- Pushes a valve's tip onto its seat and pulls it off. It must never twist the bellows round it.
- Datum: valve body's outer face, valve shut, outward positive.
- Tip: socket 4.48 diameter, 2.5 deep, floor at -3.8.
- Weld ring bore 6.0, up to +3.
- Bellows: 316L cuff, bore 6.8, from 23.5 to 25.5, to be welded on.
- Bonnet: bore 10.8 up to a shoulder at 28.5, then a hexagonal hole 7.0 across flats to 33. The stem must stop there after 1.5 of travel.
- Nut floor from 34 to 36, hole 6.6. Two half rings, bore 4.6, 2 thick, lie on it and pull the stem.
- A turning bronze face at 40.5 pushes its end.
- Force up to 2,040 N, either way.
- 200 a year.

The stem takes the full hand load at its thinnest places, so it is turned from cold-drawn 316L with a yield of 310 MPa.

The bronze face turns while the stem must not. The pushed end is therefore a pivot only 3.5 mm across, to keep the drag small. It carries 2,040 / 9.6 = 212 MPa. A milled hexagon, 6.9 across flats and 6.5 long, slides in the guide and takes the remaining twist.

The half rings sit in a groove 2.5 wide with a 4.4 neck, at 134 MPa. Its outer side leaves them 0.3 of play.

A 10.7 collar ends at 27.0, so it meets the bonnet's shoulder after exactly 1.5. Below it the shank is 4.5. A disc 6.8 across and 0.4 thick centres the bellows' cuff and is thin enough to weld to it.

The model, in build123d:

```python
"""Stem."""

from math import radians, tan
from build123d import *

EDGE = 0.3
CHAMBER_DEPTH = 4.5
ORIFICE_D = 4
SEAT_D = 6.2
TIP_L = 4.7
NOSE_D = 3.2
TIP_CONE = 44
TIP_SOCKET = 2.5
BELLOWS_BORE = 6.8
BELLOWS_L = 24
WELD_LIP, LIP_REACH = 0.4, 1.5  # ring and stem each centre a cuff on a thin lip, welded short of the first fold
BONNET_BORE, GUIDE_AF, PLAY = 10.8, 7, 0.1  # the hexagonal guide keeps the stem from turning
SPIGOT_L = 1.5
STEM_D, COLLAR_T, KEY_D, KEY_L = 4.5, 1.5, 8, 6.5
PIN_D, PIN_END, GROOVE_D, GROOVE_W = 6.4, 1.7, 4.4, 2.5
PIVOT_D, PIVOT_L = 3.5, 0.5  # so small that the turning bronze face's drag stays under the seat's hold
KEEPER_T = 2
KEEPER_PLAY = 0.3
COLLAR_D = BONNET_BORE - PLAY
SEAT_Z = -CHAMBER_DEPTH - (SEAT_D - ORIFICE_D) / 2
TIP_Z = SEAT_Z - (ORIFICE_D - NOSE_D) / 2 / tan(radians(TIP_CONE))
STEM_Z = TIP_Z + TIP_L - TIP_SOCKET
COLLAR_Z = SPIGOT_L + BELLOWS_L
LIP_Z, KEY_Z = COLLAR_Z - LIP_REACH, COLLAR_Z + COLLAR_T
HANDLE_Z = 21
LIP_T = 1
DRIVE_NUT_DEPTH, DRIVE_NUT_FLOOR = 12, 2
DRIVE_NUT_Z = HANDLE_Z + LIP_T
KEEPER_Z = DRIVE_NUT_Z + DRIVE_NUT_DEPTH + DRIVE_NUT_FLOOR
GROOVE_Z = KEEPER_Z + KEEPER_T + KEEPER_PLAY - GROOVE_W
PIVOT_Z = GROOVE_Z + GROOVE_W + PIN_END
STEM_END = PIVOT_Z + PIVOT_L
UP = (Align.CENTER, Align.CENTER, Align.MIN)


def turned(*outline):
    """A solid of revolution about z, from (diameter, z) corners."""
    with BuildPart(mode=Mode.PRIVATE) as part:
        with BuildSketch(Plane.XZ):
            Polygon(*[(d / 2, z) for d, z in outline], align=None)
        revolve(axis=Axis.Z)
    return part.part


def sleeve(outside, bore, length):
    with BuildPart(mode=Mode.PRIVATE) as part:
        with BuildSketch():
            Circle(outside / 2)
            Circle(bore / 2, mode=Mode.SUBTRACT)
        extrude(amount=length)
    return part.part


with BuildPart() as stem:
    add(turned((0, STEM_Z), (STEM_D - 2 * EDGE, STEM_Z), (STEM_D, STEM_Z + EDGE), (STEM_D, COLLAR_Z), (COLLAR_D, COLLAR_Z),
               (COLLAR_D, KEY_Z - EDGE), (COLLAR_D - 2 * EDGE, KEY_Z), (PIN_D, KEY_Z), (PIN_D, PIVOT_Z - EDGE),
               (PIN_D - 2 * EDGE, PIVOT_Z), (PIVOT_D, PIVOT_Z), (PIVOT_D, STEM_END), (0, STEM_END)))
    with Locations((0, 0, LIP_Z)):
        Cylinder(BELLOWS_BORE / 2, WELD_LIP, align=UP)
    with BuildSketch(Plane.XY.offset(KEY_Z)):
        RegularPolygon((GUIDE_AF - PLAY) / 2, 6, major_radius=False)
    extrude(amount=KEY_L)
    with Locations((0, 0, GROOVE_Z)):
        add(sleeve(KEY_D, GROOVE_D, GROOVE_W), mode=Mode.SUBTRACT)

result = stem.part
```
